Design the roller that holds up the slack upper run of a rubber crawler belt under water. Three share the run, which weighs about 7 kg, so each carries some 25 N plus whatever silt lies on the belt. The belt moves at up to 16 m/min.

Take the axle's centre as datum. The axle is fixed, 19.92 mm in diameter and ground, between two faces 52 mm to either side. The belt's inner surface passes 38 mm above it. Two rows of guide horns hang 18 mm down from that surface, between 14 and 32 mm on either side of the middle.

Fine sand must stay out of the running surface. The seals to use are 20 x 35 x 7 mm. Yearly need: 360.

With 25 N on it this roller needs no ball bearing and no metal. I turn it from acetal rod: it doesn't rust, and runs directly on the greased axle in a 20.2 mm bore.

The belt's height gives the diameter, 76 mm. The belt rests on two treads, each 15.5 mm wide, at the ends. Between them a groove 72 mm wide clears the horns by 4 mm on each side. Its 34 mm diameter leaves 3 mm under their tips and still has 6.9 mm of wall round the bore.

The seals sit under the treads, where there is material for their 35 mm seats, 8 mm deep. That leaves 87 mm of running length between them. Overall length is 103 mm, 0.5 mm short of the face at each end.

The part in CadQuery (millimetres):

```python
"""Carrier roller."""

import cadquery as cq

RUN = 0.08  # the axle is ground this much under 20 mm
WHEEL_Z = 160
BELT_IN = 126
HORN_OUT = 32
FRAME_GAP = 52
CARRIER_Z = 248
AXLE_D = 20

ROLLER_GROOVE = 2 * HORN_OUT + 8
ROLLER_SEAL = (AXLE_D - RUN, 35, 7)
CARRIER_BORE = AXLE_D + 0.2
SEAL_SEAT = ROLLER_SEAL[2] + 1
CARRIER_HALF = FRAME_GAP - 0.5


def make_carrier_roller():
    """Acetal, greased on its axle between two seals"""
    d = 2 * (WHEEL_Z + BELT_IN - CARRIER_Z)
    groove = cq.Workplane("XY").cylinder(ROLLER_GROOVE, d).cut(
        cq.Workplane("XY").cylinder(ROLLER_GROOVE, 34 / 2)
    )
    smallest = cq.selectors.RadiusNthSelector(0)
    largest = cq.selectors.RadiusNthSelector(-1)
    return (
        cq.Workplane("XY")
        .cylinder(2 * CARRIER_HALF, d / 2)
        .cut(groove)
        .faces(">Z").workplane()
        .cboreHole(CARRIER_BORE, ROLLER_SEAL[1], SEAL_SEAT)
        .faces("<Z").workplane()
        .hole(ROLLER_SEAL[1], SEAL_SEAT)
        # treads, bore, then the mouths of the seal seats
        .edges(largest).chamfer(1)
        .edges(smallest).chamfer(1)
        .faces(">Z").edges(smallest).chamfer(1)
        .faces("<Z").edges(smallest).chamfer(1)
    )


result = make_carrier_roller()
```
